- A wet chamber's loading slot is closed by a sliding shutter outside its PVC wall. Catch what drips from the shutter and return it to the chamber; an air cylinder lies directly below.
- Heights are from the plate under the chamber, depths from the wall's outer face, widths from the shutter's middle.
- Shutter and guides: 168 mm to each side, 14 mm deep, never lower than 112 mm.
- The shutter's upright stem, 14 mm thick, has its axis 13 mm from the wall and moves 50 mm. It must pass through without rubbing.
- A rubber ring on the stem sheds water at its 20 mm lip, which comes down to 47 mm.
- Two 12 mm holes lead back through the wall, 87.5 mm to each side, centred at 33 mm.
- Robot arms pass as near as 37 mm to the wall.
- Deionised water, no pressure.
- Yearly need: 80.

Drips have to be led back through the wall, and none may follow the stem down to the cylinder. I mill the gutter from PVC plate, so it can be hot-gas welded to the PVC wall. The wall itself forms the fourth side of the trough.

Inside it is 344 mm long, 4 mm more than the guides at each end. It is 29 mm deep from the wall, while the 24 mm lip that I ask for below reaches 25 mm. Outside it stands out 32 mm, clear of the robot's arms.

The trough's floor is at 30 mm and the drain holes begin at 27 mm, so no sill holds water back. The rim at 44 mm is 5 mm above the top of the holes.

The stem passes through a collar as high as the rim. Its 15.5 mm bore leaves 0.75 mm all round. Outside it is 18.5 mm, so the ring's 20 mm lip overhangs it by only 0.75 mm all round. That is too little: a drop is 3 to 5 mm wide, so it lands partly on the collar's rim, and water can enter the bore and follow the stem down to the cylinder. So before this is made, the stem needs a 24 mm lip, and I ask its designer for it. A V-ring of this size has its lip 3 mm out from its shaft, so it takes the ring for 18 mm, on an 18 mm shoulder of the stem. With the stem at its lowest, the shoulder reaches from 48 to 53 mm, 4 mm above the collar, and the lip still comes down to 47 mm. That lip overhangs the collar by 2.75 mm, more than half a drop, and stays 1 mm clear of the wall and 4 mm inside the trough's front.

CAD program (build123d, mm):

```python
"""Shutter gutter. Open toward the chamber's wall, through which it drains back; the stem passes in a raised collar.

x runs outward from the chamber's middle, so the wall's outer face lies at x = 185; y is from the shutter's middle, z from the plate.
"""

from build123d import *

CUT = Mode.SUBTRACT


def span(size, middle=0):
    """The two ends of a size."""
    return middle - size / 2, middle + size / 2


UNIT_W = 370
SLOT_W = 290
SHUTTER_W = SLOT_W + 20
SHUTTER_T = 8
SHUTTER_XS = (UNIT_W / 2 + 1, UNIT_W / 2 + 1 + SHUTTER_T)
STEM_D, STEM_FLAT = 14, 4
STEM_X = SHUTTER_XS[1] + STEM_FLAT
GUTTER_L = SHUTTER_W + 40
GUTTER_W = 32
GUTTER_WALL = 3
GUTTER_ZS = (24, 44)
GUTTER_FLOOR = 30


def block(xs, ys, zs, radius=0, mode=Mode.ADD):
    """A pad or pocket between two x, two y and two z, with its upright corners rounded."""
    with BuildSketch(Plane.XY.offset(min(zs))) as plan:
        with Locations((sum(xs) / 2, sum(ys) / 2)):
            Rectangle(abs(xs[1] - xs[0]), abs(ys[1] - ys[0]))
        if radius:
            fillet(plan.vertices(), radius)
    extrude(plan.sketch, abs(zs[1] - zs[0]), mode=mode)


def boss(diameter, zs, spots=((0, 0),), mode=Mode.ADD):
    """Upright round bosses or bores between two z."""
    with Locations(*[(spot[0], spot[1], sum(zs) / 2) for spot in spots]):
        Cylinder(diameter / 2, abs(zs[1] - zs[0]), mode=mode)


wall, top = UNIT_W / 2, GUTTER_ZS[1]
with BuildPart() as gutter:
    block((wall, wall + GUTTER_W), span(GUTTER_L), GUTTER_ZS)
    block((wall - 10, wall + GUTTER_W - GUTTER_WALL), span(GUTTER_L - 2 * GUTTER_WALL), (GUTTER_FLOOR, top), 4, CUT)
    boss(STEM_D + 4.5, (GUTTER_FLOOR, top), [(STEM_X, 0)])  # the 24 lip that I ask for overhangs it by 2.75, the 20 lip by only 0.75
    boss(STEM_D + 1.5, GUTTER_ZS, [(STEM_X, 0)], CUT)

result = gutter.part
```
